Buyers see this cover first; it closes a small drone's top. In mm from the middle of the deck: x sideways, y tailward, z up.
- It stands on the frame's rim, at z 0 at y -37, rising to 2.2 from y -10 back. From there back the rim is the top of a raised plinth under the cover's edge, which narrows from 31 wide at y -3 to 22 at y 34. Ahead of y -37 it meets the belly at z -6.2.
- Screws 1.4 x 6 from below: at (0,29), head at z -1.2, below a 3.2 socket that stands 1 high on the deck; at (±16.7,-34), heads at z -9.6, below 3.2 wells that start at z -6.6.
- Button at (0,4.5): 7.6 across, with a 9.4 flange to be stopped at z 6.
- Nose panel: 27.8 wide, z -7.6 to 1.4, upper corners cut. Its side flanges reach x ±14.4, y -48.3 to -47.3.
- Electronics rise to z 3.9. Blades sweep above z 9.8.
- Glossy, white, held in the hand. Yearly need: 100,000.

A glossy white cover in this number calls for ABS, injection moulded in a polished tool.

The wall is 1 mm in the upright cheeks and 1.12 mm in the top. A flat top that thin would flex under a thumb, so the crown is arched with radii of about 325 mm lengthwise and 85 mm across, and bevels stiffen its edges. It peaks at z 7.6, above the electronics and 2.2 mm under the blades.

Two slender bosses, 3 mm across, run down the wells to the front screws, which bite 3 mm. Their pilot holes continue up to z 2.4, so that less solid plastic can sink the visible face. The rear boss ends on the deck and gives 4.8 mm of bite.

Round the button the wall is thickened down to z 6, where it stops the flange. The hole is 8 mm, 0.2 mm clear a side, in a dish 0.35 mm deep. Grooves inside the nose take the panel's flanges from below, so no fastener shows.

CAD program (CadQuery, mm):

```python
"""Top shell. Here z counts from the ground under the drone; the deck, the brief's z 0, is at 31.6."""

import math
import cadquery as cq

WALL = 1.0
DRAFT = 1.0
FINE = 0.6
SHUT = 3.5
PLAY = 0.1
BODY_SCREW_L = 6.0
TIP_ROOM = 0.5  # of a blind pilot hole beyond the screw
PILOT = 1.1
BOSS = 3.0
SEAM = 24.0
DECK = 31.6
DECK_T = 1.2
FRONT = -37.0
NOSE = -50.3
RIM = [(FRONT, DECK), (-10, 33.8), (60, 33.8)]  # where the top shell meets the frame (y, z)
CHEEK_Z = 25.4  # where the top shell's cheeks meet the belly
SHELL_EDGE = [(14.3, NOSE, 31.0), (18.6, -44.4, 31.7), (20.3, -38.2, 32.2), (20.7, -10, 34.3), (15.9, -3, 34.3), (11.6, 34.8, 34.3)]  # foot of the bevel
BEVEL_RISE, BEVEL_RUN, BEVEL_TAIL, BEVEL_NOSE = 4.4, [4.4, 4.2, 3.8, 2.4, 3.2], 1.2, 0.3  # BEVEL_RUN: one for each edge
CROWN_Y, CROWN_Z, CROWN_LONG, CROWN_ACROSS = 3.0, 39.2, 325, 85  # highest point and radii of the top
NOSE_SCREWS = [(s * 16.7, -34) for s in (1, -1)]  # the front pair pass the frame and hold the top shell too
SHELL_SCREW = (0, 29)
WELL_Z = SEAM + WALL
WELL_CORE = 34.0
BUTTON_Y, BUTTON_D, BUTTON_PLAY = 4.5, 7.6, 0.2
DISH_W, DISH_END, DISH_DEPTH = 10.0, 13.2, 0.35  # shallow recess round the button
BUTTON_SEAT = 37.6
GRILLE_PLAN = [(13.9, SEAM), (13.5, 30.3), (10.4, 33)]
FLANGE_HALF = 14.4
FLANGE_Y = -48.3
FLANGE_TOP = 30.0


def lean(height, angle=DRAFT):
    return abs(height) * math.tan(math.radians(angle))


def both_sides(half):
    """A whole outline from its +x half."""
    return [*half, *((-p[0], *p[1:]) for p in reversed(half))]


def inset(outline, by):
    """An anticlockwise outline with its edges moved inward, all alike or each by its own amount. Heights stay."""
    by = by if isinstance(by, list) else [by] * len(outline)
    lines = []
    for p, q, d in zip(outline, outline[1:] + outline[:1], by):
        length = math.hypot(q[0] - p[0], q[1] - p[1])
        nx, ny = (p[1] - q[1]) / length, (q[0] - p[0]) / length
        lines.append((nx, ny, nx * p[0] + ny * p[1] + d))
    return [((c * e - b * f) / (a * e - b * d), (a * f - c * d) / (a * e - b * d), *p[2:])
            for p, (a, b, c), (d, e, f) in zip(outline, lines[-1:] + lines, lines)]


def block(x0, x1, y0, y1, z0, z1, angle=DRAFT):
    """The rectangle at z0, drawn to z1 with that draft; a negative draft widens it."""
    slope = lean(z1 - z0, angle)
    return (
        cq.Workplane("XY", origin=((x0 + x1) / 2, (y0 + y1) / 2, z0))
        .rect(x1 - x0, y1 - y0)
        .workplane(offset=z1 - z0)
        .rect(x1 - x0 - 2 * slope, y1 - y0 - 2 * slope)
        .loft(ruled=True)
    )


def peg(at, d, z0, z1, angle=DRAFT):
    """A round boss or core pin of diameter d at z0."""
    return (
        cq.Workplane("XZ")
        .polyline([(0, z0), (d / 2, z0), (d / 2 - lean(z1 - z0, angle), z1), (0, z1)])
        .close()
        .revolve(360, (0, 0), (0, 1))
        .translate((*at, 0))
    )


def skin(rings):
    """Facets between closed rings of points, whose first and last three points lie on the arcs of the cheeks."""
    sides = [[cq.Edge.makeThreePointArc(*r[:3]), *(cq.Edge.makeLine(p, q) for p, q in zip(r[2:-3], r[3:-2])),
              cq.Edge.makeThreePointArc(*r[-3:]), cq.Edge.makeLine(r[-1], r[0])]
             for r in ([cq.Vector(*p) for p in ring] for ring in rings)]
    facets = [cq.Face.makeFromWires(cq.Wire.assembleEdges(side)) for side in (sides[0], sides[-1])]
    for lower, upper in zip(sides, sides[1:]):
        for a, b in zip(lower, upper):
            p, q, r, s = a.startPoint(), a.endPoint(), b.endPoint(), b.startPoint()
            if a.geomType() == "LINE" and abs((q - p).cross(r - p).dot(s - p)) < 1e-6:
                facets.append(cq.Face.makeFromWires(cq.Wire.makePolygon([p, q, r, s], close=True)))
            else:
                facets.append(cq.Face.makeRuledSurface(a, b))
    return cq.Solid.makeSolid(cq.Shell.makeShell(facets))


def under_rim():
    """All that lies under the top shell's edge, behind its cheeks."""
    profile = [(FRONT - 0.15 - lean(DECK, SHUT), 0), (RIM[-1][0], 0), *RIM[:0:-1], (FRONT - 0.15, DECK)]
    return cq.Workplane("YZ").polyline(profile).close().extrude(60, both=True)


def crown(drop=0.0):
    """All that lies under the top, which is arched along and across."""
    axis_z = CROWN_Z - CROWN_LONG
    top, half = CROWN_Z - drop, 28
    edge = top - half ** 2 / (2 * CROWN_ACROSS)
    return (
        cq.Workplane("XZ", origin=(0, CROWN_Y, 0))
        .moveTo(-half, edge)
        .bezier([(0, 2 * top - edge), (half, edge)], includeCurrent=True)
        .lineTo(half, 5)
        .lineTo(-half, 5)
        .close()
        .revolve(20, (0, axis_z), (1, axis_z))
        .rotate((0, CROWN_Y, axis_z), (1, CROWN_Y, axis_z), -8)
    )


def canopy(wall=0.0):
    """The top shell as one solid: upright cheeks, bevelled edges and the crown; with a wall, the room under it."""
    edge = [(x, y, z - 0.6 * wall) for x, y, z in inset(both_sides(SHELL_EDGE), wall)]
    foot = [(x, y, CHEEK_Z - wall) for x, y, _ in inset(edge, -0.12)]
    above = [(x, y, z + BEVEL_RISE) for x, y, z in inset(edge, [*BEVEL_RUN, BEVEL_TAIL, *BEVEL_RUN[::-1], BEVEL_NOSE])]
    body = skin([foot, edge, above, [(x, y, CROWN_Z + 2) for x, y, _ in above]])
    return cq.Workplane(obj=body).intersect(crown(1.12 * wall))


def grille_notch():
    """The opening for the grille, and the grooves for its flanges."""
    return (
        cq.Workplane("XZ", origin=(0, FLANGE_Y + WALL, 0))
        .polyline(inset(both_sides(GRILLE_PLAN), [-1.5 * PLAY] * 5 + [-2]))
        .close()
        .extrude(8)
        .union(block(-FLANGE_HALF - PLAY, FLANGE_HALF + PLAY, FLANGE_Y - PLAY, FLANGE_Y + WALL + PLAY,
                     FLANGE_TOP + 2 * PLAY, SEAM - 2, -FINE))
    )


def dish_block(width, top):
    """The plan of the dish, drawn up from the button's seat."""
    return (
        cq.Workplane("XY", origin=(0, (BUTTON_Y + DISH_END - DISH_W / 2) / 2, BUTTON_SEAT))
        .slot2D(DISH_END - DISH_W / 2 - BUTTON_Y + width, width, 90)
        .extrude(top - BUTTON_SEAT)
    )


fittings = dish_block(DISH_W + WALL, CROWN_Z).union(peg(SHELL_SCREW, BOSS, DECK, CROWN_Z, -DRAFT))
for screw in NOSE_SCREWS:
    fittings = fittings.union(peg(screw, BOSS, WELL_Z, CROWN_Z, -FINE))
# posts
for x0, x1 in ((13.1, 18), (-18, -13.1)):
    fittings = fittings.union(block(x0, x1, NOSE, FLANGE_Y + 2.1, CHEEK_Z, CROWN_Z, -FINE))

dish = dish_block(DISH_W, CROWN_Z + 1).cut(crown(DISH_DEPTH))

shell = (
    canopy()
    .cut(canopy(WALL))
    .cut(under_rim())
    .union(fittings.intersect(canopy(WALL / 2)))
    .cut(grille_notch())
    .cut(peg(SHELL_SCREW, PILOT, DECK, DECK - DECK_T + BODY_SCREW_L + TIP_ROOM, 0))
)
for screw in NOSE_SCREWS:
    shell = shell.cut(peg(screw, PILOT, WELL_Z, WELL_CORE, FINE))
shell = shell.cut(dish).cut(peg((0, BUTTON_Y), BUTTON_D + 2 * BUTTON_PLAY, BUTTON_SEAT, CROWN_Z, 0))

result = shell
```
